Around the foot of a round robot runs a cover that hides the chassis and carries two rubber bumpers. Measured from the axis and the floor, it hangs on eight M4 standoffs that end 55 mm up on a 231 mm radius, at 20, 62, 118 and 160 degrees to each side of the front, and a plinth is clamped up against it by the same screws. The cowl above starts at 120 mm with a radius of 268; a black band glued round it, with an inside radius of 268 mm, laps down to 115 mm. The bumpers lie 78 to 102 mm up, over 116 degrees at front and rear, with leads entering 90 mm up at 35 and 215 degrees, counted from the front, anticlockwise as seen from above. Tyres 170 mm across, their shoulders rounded to 11 mm and their axles 85 mm up, reach out to 222 mm on each side; each wheel can drop 12 mm and rise 2 mm. 300 a year, wiped daily.

A ring over half a metre across is too large to injection mould at 300 a year, so it is vacuum formed from ABS and trimmed on a router, with a 2.5 mm wall.

The section is an L. A level flange, open inside 224 mm radius, is trapped between standoffs and plinth, so the same eight screws hold both covers. The wall rises from it through a 16 mm corner and widens from 266 to 268 mm, a draft of 1.7 degrees that frees it from the mould and brings it flush with the cowl. It is trimmed 0.5 mm short of the cowl; the band covers that seam and lies against the rim.

The flange is cut away round the tyres, out to 234 mm, 12 mm beyond them abreast of the axles. Toward its ends the cut slants inward, and the gap shrinks to 2.4 mm at the tyres' shoulders, or 1.5 mm when a wheel has dropped its 12 mm, so the router must keep to 0.5 mm there. Two 6 mm holes take the bumper leads. Apart from those, the wall stays whole, as the bumpers' backing.

CAD program (build123d, mm):

```python
"""Skirt. The robot's front faces -y; bearings count from there toward +x."""

import math
from build123d import *

WALL = 2.5  # formed covers
SEAM = 0.5
BASE_R = 268
PLINTH_TOP = 52.5
SKIRT_TOP = 120
FLANGE_R = 224  # inner edge of the plinth's and skirt's flanges
SKIRT = [(FLANGE_R, PLINTH_TOP), (266, PLINTH_TOP, 16), (BASE_R, SKIRT_TOP)]
BUMPER_Z = 78
BUMPER_H = 24
BUMPER_LEADS = (35, 215)  # bearings
CLEAR = {3: 3.4, 4: 4.5, 5: 5.5, 6: 6.6, 8: 9}
CHASSIS_Z = 70
WHEEL_WELL = (175, 92)  # from this x outward, half length
SKIRT_SCREW_R, SKIRT_SCREW_BEARINGS = 231, [20, 62, 118, 160, 200, 242, 298, 340]


def sind(angle):
    return math.sin(math.radians(angle))


def tand(angle):
    return math.tan(math.radians(angle))


def at(bearing, radius=0, z=0, across=0):
    """A place round the robot's axis; its own -y points outward."""
    return Rot(0, 0, bearing) * Pos(across, -radius, z)


def xy(bearing, radius, across=0):
    spot = at(bearing, radius, 0, across).position
    return (spot.X, spot.Y)


OUT = Rot(90, 0, 0)
DOWN_FROM = (Align.CENTER, Align.CENTER, Align.MAX)


def outline(points, plane=Plane.XY):
    """A face inside the corners (u, v) or (u, v, radius)."""
    spots, ends = [Vector(p[0], p[1]) for p in points], []
    for k, spot in enumerate(spots):
        radius = points[k][2] if len(points[k]) > 2 else 0
        back, on = (spots[k - 1] - spot).normalized(), (spots[(k + 1) % len(spots)] - spot).normalized()
        half = back.get_angle(on) / 2
        reach = radius / tand(half) if radius else 0
        crest = spot + (back + on).normalized() * (radius / sind(half) - radius) if radius else None
        ends.append((spot + back * reach, crest, spot + on * reach))
    edges = []
    for (first, crest, last), following in zip(ends, ends[1:] + ends[:1]):
        if crest is not None:
            edges.append(Edge.make_three_point_arc(first, crest, last))
        if (following[0] - last).length > 1e-6:
            edges.append(Edge.make_line(last, following[0]))
    face = Face(Wire(edges))
    return plane * (face if face.normal_at().Z > 0 else -face)


def beside(path, gap):
    """The path that runs gap to the left of this one."""
    ways = [(Vector(b[0], b[1]) - Vector(a[0], a[1])).normalized() for a, b in zip(path, path[1:])]
    moved = []
    for point, before, after in zip(path, ways[:1] + ways, ways + ways[-1:]):
        shift = Vector(-before.Y - after.Y, before.X + after.X) * (gap / (1 + before.dot(after)))
        radius = point[2] - math.copysign(1, before.cross(after).Z) * gap if len(point) > 2 else 0
        moved.append((point[0] + shift.X, point[1] + shift.Y, radius))
    return moved


def strip(path, thickness, plane=Plane.XY):
    """The section of a wall or folded sheet that lies to the left of the path."""
    return outline(list(path) + beside(path, thickness)[::-1], plane)


def bore(d, depth):
    """A plain hole down from each active location."""
    Cylinder(d / 2, depth, align=DOWN_FROM, mode=Mode.SUBTRACT)


SIDES = (1, -1)
SKIRT_SCREWS = [xy(b, SKIRT_SCREW_R) for b in SKIRT_SCREW_BEARINGS]


def wheel_wells():
    """Room for the wheels in the flanges of plinth and skirt."""
    inner, half = WHEEL_WELL
    return [outline([(s * inner, -half, 8), (s * 219, -half, 8), (s * 234, -30, 8), (s * 234, 30, 8), (s * 219, half, 8), (s * inner, half, 8)]) for s in SIDES]


with BuildPart() as skirt:
    revolve(strip(SKIRT, WALL, Plane.XZ), Axis.Z)
    split(bisect_by=Plane.XY.offset(SKIRT_TOP - SEAM), keep=Keep.BOTTOM)
    extrude(wheel_wells(), amount=CHASSIS_Z, mode=Mode.SUBTRACT)
    with Locations([(x, y, PLINTH_TOP + WALL) for x, y in SKIRT_SCREWS]):
        bore(CLEAR[4], WALL)
    with Locations([at(b, BASE_R, BUMPER_Z + BUMPER_H / 2) * OUT for b in BUMPER_LEADS]):
        bore(6, 3 * WALL)

result = skirt.part
```
